Body of a dry underwater thruster motor, 160 a year.
- Datum: its front joint; sizes run aft.
- Front cover: 60 outside, spigot 54 for 11, then M52 × 1 to 19, with its own O-rings.
- Stator: 50 × 30, front face at 23, windings 44 across and 6 longer at each end. It gives 0.6 N m and sheds 89 W, which must reach the water.
- Rear bearing 698 (19 × 6) from 62.3 to 68.3. It must float axially on a 0.7 wave washer.
- Driver: round base 42 with a flat 14 from the axis, seated at 69, two M3 on a 32 circle, in a line parallel to the flat; motor leads pass the flat.
- Tail cover: 60 outside, starts at 58; bore 54 for 9.5, then 52 from 12.3 to 23.5 behind its mouth. It must go on without turning, as a cable joins it. Three M3 screws point inward at 63.5.
- Sea water at 1.0 MPa.

The 89 W decide the material: the stator is bonded straight into 6061 aluminium, with 5 mm of wall between it and the water. The body is turned, with the head's socket and stator bore cut in one chucking so that the head sits true to the stator, then hard anodised. The rear bearing's seat opens aft and needs a second chucking, on an expanding mandrel in the stator bore, or the rotor runs out of true. The seat is masked from the anodising: a 0.05 mm film would take about 0.05 mm off its 19.01 mm bore and grip the bearing that must float. The stator bore, O-ring lands and threads are cut to come to size under the film, or the 50 mm stator would meet a bore of 49.95 mm.

The front socket has a lead-in for the O-rings, then the M52 × 1 thread. At the rear a 9 mm web does three jobs. It holds the bearing against a 2 mm lip with 0.3 mm of play, gives the driver a cool seat, and is deep enough for blind M3 threads from outside, so the tail's screws open no leak.

The tail slides onto a plain spigot with two O-rings inboard of those screws. The wall is thinnest under their grooves, 2.45 mm, and there 1.0 MPa gives about 24.5/2.45 = 10 MPa. Two 5 mm holes in the web pass the motor leads.

CAD program (OpenSCAD, mm):

```openscad
// Pod. Its front joint lies at z = -68, and aft is toward -z.

$fn = 96;

POD_R = 30;
POD_Z = -68;
TAIL_Z = -126;
LAND_D = 54;
POD_THREAD = 52;
HOLLOW_D = 46;
GROOVE_W = 2.7;
SOCKET_LAND = 12.5;
SOCKET_THREAD = 19.5;
SOCKET_L = 22;
UNDERCUT_D = 52.4;
STATOR_D = 50;
STATOR_Z = -91;
STACK = 30;
// bearing 698, which floats between the web's lip and a wave washer
REAR_D = 19;
REAR_W = 6;
PRELOAD = 0.7;
REAR_PLAY = 0.3;
REAR_SEAT_R = REAR_D / 2 + 0.005;
WEB_Z = -128;
WEB_HOLE = 15;
DRIVER_Z = -137;
DRIVER_SCREW_R = 16;
LEAD_AT = [-17, 5.5];
LEAD_HOLE = 5;
SHAFT_END = DRIVER_Z + PRELOAD;
REAR_Z = SHAFT_END + REAR_W;
DRIVER_D = 42;
// the tail is pushed on, and three screws hold it
BAND_D = 54;
BAND_L = 9;
TAIL_LAND_D = 52;
TAIL_SPIGOT_L = 23;
TAIL_SCREW_Z = -131.5;
// O-ring 48 x 2, squeezed 22 %, which passes clear under the screws' holes
TAIL_GROOVE_D = 48.9;
TAIL_GROOVES = [13.5, 18];
SCREW = 3;
PITCH = 0.5;
CORE = 2.5;
SIDES = [1, -1];
eps = 0.01;

// A blind tapped hole that goes down from the origin.
module tapped(depth) {
    end = -depth - 3 * PITCH;
    rotate_extrude()
        polygon([[0, 1], [SCREW / 2, 1], [SCREW / 2, -depth], [CORE / 2, -depth],
                 [CORE / 2, end], [0, end - 0.6 * CORE / 2]]);
}

// A hole from a round face toward its axis.
module radial(radius, angle, z)
    rotate([0, 0, angle]) translate([radius, 0, z]) rotate([0, 90, 0]) children();

// A hole through the web.
module web_hole(at, d)
    translate([at[0], at[1], DRIVER_Z - eps]) cylinder(d = d, h = WEB_Z - DRIVER_Z + 2 * eps);

// The section of a groove, sleeve or washer between two diameters.
module ring(inner, outer, z0, z1)
    translate([inner / 2, z0]) square([(outer - inner) / 2, z1 - z0]);

SOCKET = [
    [LAND_D / 2 + 0.55, POD_Z],
    [LAND_D / 2, POD_Z - 1.5],
    [LAND_D / 2, POD_Z - SOCKET_LAND],
    [POD_THREAD / 2, POD_Z - SOCKET_LAND],
    [POD_THREAD / 2, POD_Z - SOCKET_L]
];
STATOR_SEAT = [
    [STATOR_D / 2 + 0.45, POD_Z - SOCKET_L],
    [STATOR_D / 2, POD_Z - SOCKET_L - 0.8],
    [STATOR_D / 2, STATOR_Z - STACK],
    [HOLLOW_D / 2, STATOR_Z - STACK],
    [HOLLOW_D / 2, WEB_Z],
    [WEB_HOLE / 2, WEB_Z]
];
REAR_SEAT = [
    [WEB_HOLE / 2, REAR_Z + REAR_PLAY],
    [REAR_SEAT_R, REAR_Z + REAR_PLAY],
    [REAR_SEAT_R, DRIVER_Z + 0.4],
    [REAR_SEAT_R + 0.4, DRIVER_Z]
];
TAIL_END = TAIL_Z - TAIL_SPIGOT_L;
DRIVER_ROOM_R = DRIVER_D / 2 + 1;
TAIL_SCREWS = [0, 120, 240];
POD_SPIGOT = [
    [TAIL_LAND_D / 2 - 0.53, TAIL_END],
    [TAIL_LAND_D / 2 - 0.03, TAIL_END + 0.5],
    [TAIL_LAND_D / 2 - 0.03, TAIL_Z - BAND_L],
    [BAND_D / 2 - 0.53, TAIL_Z - BAND_L],
    [BAND_D / 2 - 0.03, TAIL_Z - BAND_L + 0.5],
    [BAND_D / 2 - 0.03, TAIL_Z],
    [POD_R, TAIL_Z]
];

module pod_holes() {
    for (s = SIDES) {
        web_hole([0, s * DRIVER_SCREW_R], SCREW);
        web_hole([LEAD_AT[0], s * LEAD_AT[1]], LEAD_HOLE);
    }
    for (a = TAIL_SCREWS)
        radial(BAND_D / 2, a, TAIL_SCREW_Z) tapped(8);
}

difference() {
    rotate_extrude($fn = 360)
        difference() {
            polygon(concat([[POD_R, POD_Z]], SOCKET, STATOR_SEAT, REAR_SEAT,
                           [[DRIVER_ROOM_R, DRIVER_Z], [DRIVER_ROOM_R, TAIL_END]], POD_SPIGOT));
            ring(STATOR_D + 1, UNDERCUT_D, POD_Z - SOCKET_L, POD_Z - SOCKET_THREAD);
            for (z = TAIL_GROOVES)
                ring(TAIL_GROOVE_D, 2 * POD_R, TAIL_Z - z - GROOVE_W, TAIL_Z - z);
        }
    pod_holes();
}
```
